A thigh socket must be tilted on its artificial knee at fitting, then locked. This part joins the two. Heights are from the neck of the knee's pyramid, upward.

- Pyramid: 10 mm high, 16 mm across its wide top, faces at 14 degrees, corners within 21 mm and turned back from half height to 19.5 mm across at the top.
- It rises from a dome of 25 mm radius, centred 22.7 mm below the neck, on which this part must rest and tilt by 7 degrees.
- Four M8 x 14 set screws meet the faces squarely at 6.5 mm.
- Above: an anchor with an M36 x 1.5 internal thread from 12 to 36 mm, slit so that it can clamp.
- Load: 2,240 N along the leg, or 130 N m of bending.
- Sweat and rain; screws reset over years.
- 300 a year.

The part is round except for its four screw holes, so it is turned from 420 stainless steel, drilled and tapped, then quenched and tempered. Stainless stands the sweat, and hard threads stand repeated resetting.

Its mouth is a ring from 28 to 33 mm across, cut to the dome's 25 mm radius, so it bears evenly at any tilt. The 28 mm bore gives the pyramid room to lean. The M8 holes slope by 14 degrees to meet the faces squarely and have about 5.8 mm of thread in the wall.

A 42 mm collar ends at 11 mm, 1 mm short of the anchor, so the thread can be turned to the right angle before it is clamped. The M36 thread runs up to 32 mm. Higher up the bore opens to 31 mm to save mass. The weakest section is there, at the thread's root of 34.2 mm: 130 N m / 1,260 mm³ = 103 MPa.

CAD program (OpenSCAD, mm):

```openscad
// Socket receiver.

$fn = 192;

BREAK = 0.5;
PYRAMID_W = 16;
PYRAMID_H = 10;
PYRAMID_SLOPE = 14;
PYRAMID_D = 21;
DOME_R = 25;
DOME_CENTRE = -sqrt(pow(DOME_R, 2) - pow(PYRAMID_D / 2, 2));
MOUTH_D = 28;
SEAT_D = 33;
RIM_D = 36;
SET_D = 8;
SET_Z = 6.5;
COLLAR_THREAD = 36;
RECEIVER_D = 42;
RECEIVER_H = 11;
RECEIVER_TOP = 32;
RECEIVER_BORE = 31;

// The half section of a round piece about z, through points (diameter, z).
module half(points) {
    polygon([for (p = points) [p[0] / 2, p[1]]]);
}

function dome_z(d) = DOME_CENTRE + sqrt(pow(DOME_R, 2) - d * d / 4);

// For each of a receiver's four screws: where its tip meets the pyramid, and the way out.
module set_screw_axes() {
    r = PYRAMID_W / 2 - (PYRAMID_H - SET_Z) * tan(PYRAMID_SLOPE);
    for (a = [0:90:270])
        rotate([0, 0, a])
            translate([r, 0, SET_Z])
                rotate([0, 90 + PYRAMID_SLOPE, 0])
                    children();
}

module set_holes() {
    tap_depth = 12;
    set_screw_axes()
        translate([0, 0, 15.5 - tap_depth])
            cylinder(d = SET_D, h = tap_depth);
}

SEAT_STEPS = 12;
MOUTH = [
    for (i = [0:SEAT_STEPS])
        let (d = MOUTH_D + (SEAT_D - MOUTH_D) * i / SEAT_STEPS)
            [d, dome_z(d)],
    [RIM_D, dome_z(SEAT_D)]
];

module socket_receiver_section() {
    root = COLLAR_THREAD - 2.4;
    half(concat(MOUTH, [
        [RECEIVER_D, RECEIVER_H - 1.5],
        [RECEIVER_D, RECEIVER_H],
        [root, RECEIVER_H],
        [root, RECEIVER_H + 2.5],
        [COLLAR_THREAD, RECEIVER_H + 2.5],
        [COLLAR_THREAD, RECEIVER_TOP - 1.2],
        [root, RECEIVER_TOP],
        [RECEIVER_BORE + 2 * BREAK, RECEIVER_TOP],
        [RECEIVER_BORE, RECEIVER_TOP - BREAK],
        [RECEIVER_BORE, RECEIVER_H + 7],
        [MOUTH_D, RECEIVER_H + 4]
    ]));
}

module receiver() {
    difference() {
        rotate_extrude() socket_receiver_section();
        set_holes();
    }
}

receiver();
```
